In a talking head, a 3 mm steel stem slides in a guide and moves one corner of the mouth. This piece joins the stem's upper end to a push-pull rod. Datum: the centre of the guide's upper end, with the stem at rest, in mm along the stem.

- The guide is a block 7 x 7 and 20 long, with flat sides. Its outer side is free.
- The stem ends at 7.5.
- The rod's ball has its centre at 12.5, on the stem's axis. Its M2 screw leans 67° from the stem, outward, and the ball's foot is 3 from its centre.
- The stem moves 6 away from the guide. On the way back it must stop 0.5 beyond its rest.
- The stem must not turn in the guide, since it carries a magnet off its axis.
- The rod pushes and pulls along the stem with up to 70 N at stall.
- Two per head make 200 a year. Use is indoors.

One small piece has to clamp the stem, aim the ball and stop both sliding and turning. Its faces lie at odd angles, so I print it in PA12 powder, lying so that its thin tongue runs along the layers.

The stem is pressed into a reamed seat of 2.92 mm over 7 mm. Even if only 5 MPa of grip remains, with a friction of 0.2 it holds 66 N. That is slightly less than the stall force, so the press fit must be tested.

The flat foot stands 0.5 mm off the guide at rest, and so forms the stop. A tongue 2 mm thick and 7 wide lies along the guide's flat side with 0.25 mm of play, and keeps the stem from turning. It is 11 mm long, so 4.5 mm still overlap the guide at full travel. A slanted boss of 6.4 mm takes a threaded insert for the ball's screw, which keeps the ball on the stem's axis.

On a flat block this boss would be too weakly held: it dips only 0.9 mm below the level of the stem's end and would hang on a neck of 7.6 mm². The 70 N would act 5 mm beside that neck and bend it with about 170 MPa, while PA12 breaks at about 48 MPa, so the boss would break off at some 20 N. The block therefore rises under the boss over its full width of 7 mm, from its inner edge 5 mm outward. It reaches nearly to the boss's axis and stays just behind the plane of the ball's foot. The neck measures 5 x 7 mm, and the 70 N act 4 mm beside its middle. Their 280 N mm bend it with 9.6 MPa and the pull adds 2 MPa, so it sees about 12 MPa.

CAD program (FreeCAD, mm):

```python
"""Stem head. Takes the rod's ball; its tongue lies on the guide's flat and keeps the stem from turning.

z runs up the stem and x points outward; the guide's upper end lies at z = 38.
"""

import FreeCAD as App
import Part
from FreeCAD import Vector

UP = Vector(0, 0, 1)
PIN_SEAT = 2.92


def peg(d, at, way, length):
    return Part.makeCylinder(d / 2, length, at, way)


def sunk(place, d, top, depth):
    """A round room or boss on a place's axis, from top above it to depth under it."""
    return Part.makeCylinder(d / 2, top + depth, Vector(0, 0, -depth)).transformed(place.toMatrix())


def ahead_of(points, y0, y1):
    """A prism along y on an outline of (x, z) points."""
    corners = [Vector(x, y0, z) for x, z in points]
    return Part.Face(Part.makePolygon(corners + corners[:1])).extrude(Vector(0, y1 - y0, 0))


LINKS = {2: dict(ball=2.4, high=6, eye=7, wide=3.2, shank=4, reach=13, rod=7), 3: dict(ball=3.2, high=8, eye=10, wide=4.4, shank=5.5, reach=19, rod=11)}
STEM_FROM, STEM_L, GUIDE, GUIDE_HALF, OVERRUN = 5.5, 40, (18, 38), 3.5, 0.5  # the guide's ends stop it so far beyond its travel
STEM_END = STEM_FROM + STEM_L
STEM_BALL = App.Placement(Vector(0, 0, STEM_END + 5), App.Rotation(Vector(0, 1, 0), 67))  # on the stem's axis, and square to the rod
STEM_BALL_SEAT = STEM_BALL * App.Placement(Vector(0, 0, -LINKS[2]["high"] / 2), App.Rotation())

half, foot, flat = GUIDE_HALF, GUIDE[1] + OVERRUN, GUIDE_HALF + 0.25
rise = [(-1.5, STEM_END), (-1.5, STEM_END + 0.5), (-3, STEM_END + 3.7), (-6.5, STEM_END + 2)]  # carries the ball's boss, and stays behind the ball's foot
head = ahead_of([(-half, foot), (flat, foot), (flat, foot - 11), (flat + 2, foot - 11), (flat + 2, foot + 3), (half, STEM_END), *rise, (-6.5, foot + 4)], -half, half)
head = head.fuse(sunk(STEM_BALL_SEAT, 6.4, 0, 4.5)).removeSplitter()
head = head.cut([peg(PIN_SEAT, Vector(0, 0, foot), UP, 10), sunk(STEM_BALL_SEAT, 3, 0, 6)])

result = head.removeSplitter()
Part.show(result)
```
